We need the piece that holds a folded sundial on its desk stand, tilted 30° with its south side down. The instrument weighs 220 g and must lift off freely.

Datum: centre of the base's top, x east, y north. The base is a disc 65 mm across and 2.28 mm thick. A lobe about 17 mm wide points south and carries a 12 mm screw head 41 mm out; two more lobes point 30° north of east and west.

Under the base are 4 mm screw heads, 1.3 mm deep, at (0, 20.75), (-18, -10.4) and (14.7, -14.7), and a 3.5 mm pivot head at the centre. Keep clear of all of them. The hour plate, also 65 mm across, starts 13.7 mm above the datum.

A 4.8 mm brass rod comes up from the stand, nearly square to the base, to meet this piece at y = 15. Indoor use; 1,000 a year.

The load is only 2.2 N, so the shape matters more than strength. One length of 4.8 mm brass rod, bent and then brazed to the stand's rod, needs no special tooling.

A half circle of 26.5 mm radius forms the bow. Its top meets the riser at y = 15 and passes 1.3 mm inside the north screw head. Two arms run south from it, 53 mm apart between centres. That leaves 48 mm between the rods for the south lobe and its screw.

Each arm turns up into a hook with a 6 mm centreline radius, 3.6 mm inside. The disc's rim slides down into these two bends, so weight alone locates it. The hooks lean 8° inward over the rim and end about 4 mm below the hour plate. Their ends are chamfered 0.3 mm for the fingers.

CAD program (OpenSCAD, mm):

```openscad
/*
Cradle.

The origin is on the rod's axis at the middle of the bow, 15 mm north of the
centre of the base's top and 4.68 mm below it. In place, the piece is turned 1.5°
about x, so that its arms dip away from the base toward the south.
*/

$fn = 96;

EDGE = 0.3;
ROD_D = 4.8;
BEND_R = 6;
CRADLE_R = 26.5;  // the bow under the base
CRADLE_BACK = 15;
HOOK_Y = -24.4;
HOOK_H = 15.3;
HOOK_LEAN = 8;

eps = 0.01;

corner_y = HOOK_Y - CRADLE_BACK;
angle = 90 - HOOK_LEAN;  // between the hook and the arm
setback = BEND_R / tan(angle / 2);

// straight end of the rod, from the bend up to its chamfered top
module hook() {
    length = HOOK_H - setback + eps;

    rotate([-HOOK_LEAN, 0, 0])
        translate([0, 0, setback - eps])
            hull() {
                cylinder(d = ROD_D, h = length - EDGE);
                cylinder(d = ROD_D - 2 * EDGE, h = length);
            }
}

module bend() {
    translate([0, setback, BEND_R])
        rotate([90, 0, 90])
            rotate(90 + angle)
                rotate_extrude(angle = 180 - angle)
                    translate([BEND_R, 0])
                        circle(d = ROD_D);
}

module arm() {
    translate([0, setback - eps, 0])
        rotate([-90, 0, 0])
            cylinder(d = ROD_D, h = -CRADLE_R - corner_y - setback + 2 * eps);
}

module bow() {
    translate([0, -CRADLE_R, 0])
        rotate_extrude(angle = 180, $fn = 192)
            translate([CRADLE_R, 0])
                circle(d = ROD_D, $fn = 96);
}

// Hook, arm, bow, arm and hook, about the middle of the bow.
module rod() {
    union() {
        bow();
        for (side = [0, 1])
            mirror([side, 0, 0])
                translate([CRADLE_R, corner_y, 0]) {
                    hook();
                    bend();
                    arm();
                }
    }
}

rod();
```
